- Soft sweeping blade on the brush roller of a vacuum robot; two alternate with two rows of bristles.
- Datum: the roller's axis.
- Sits in a groove 2.1 mm wide, with its floor 10.3 mm and its mouth 13.2 mm from the axis. The groove is a shallow V: 75 mm to each side, with the ends 7 mm ahead of the middle.
- Bristle tips are at 19 mm radius, and so is a hard floor.
- The chamber round the roller has 21 mm radius. Below it, just behind the roller's lowest point, the edge of a rubber scraper lip stands 19.2 mm from the axis.
- 1,250 rpm; a jam puts up to 8 N on one blade.
- Grit, hair, damp floors.
- Two per roller: 200,000 a year.

The blade must flick dirt without slapping the floor, so it ends at 18.8 mm radius. On hard floors the bristles touch, and the rubber passes 0.2 mm above; on rugs, which rise between the bristles, it beats. The top follows the roller's circle, so the clearance is the same along the whole V. The chamber stays 2.2 mm away, and the scraper lip, the nearest part, 0.4 mm.

EPDM stands water and wear and stays flexible. The V rules out a straight cut strip that would have to be forced into the groove, so the blade is pressed in a rubber mould in its final shape.

It is 2 mm thick throughout, 0.1 mm less than the groove, which leaves room for the adhesive. The foot sits 2.9 mm deep and up to 5.6 mm stand free. A jam of 8 N spread over 150 mm bends the root with 8 × 5.6 / (150 × 2² / 6) = 0.45 MPa. A cord or a pebble may catch only 20 mm of it, which makes 8 × 5.6 / (20 × 2² / 6) = 3.4 MPa. Moulded EPDM breaks at about 10 MPa, so the blade folds there and recovers.

The model, in CadQuery:

```python
"""Roller blade."""

import cadquery as cq

ROLLER_R = 19
ROLLER_X = 79.5
VEE = 3.5
STRIP_Z = 10.3
STRIP_T = 2
STRIP_X = 75


def vee(width, length):
    """The V along which a blade or bristle row stands."""
    end = -VEE + 2 * VEE * length / STRIP_X
    return [(-length, end - width / 2), (0, -VEE - width / 2), (length, end - width / 2), (length, end + width / 2), (0, -VEE + width / 2), (-length, end + width / 2)]


roller = cq.Workplane("YZ").circle(ROLLER_R - 0.2).extrude(ROLLER_X, both=True)

result = (
    cq.Workplane("XY", origin=(0, 0, STRIP_Z))
    .polyline(vee(STRIP_T, STRIP_X))
    .close()
    .extrude(ROLLER_R - STRIP_Z)
    .intersect(roller)
)
```
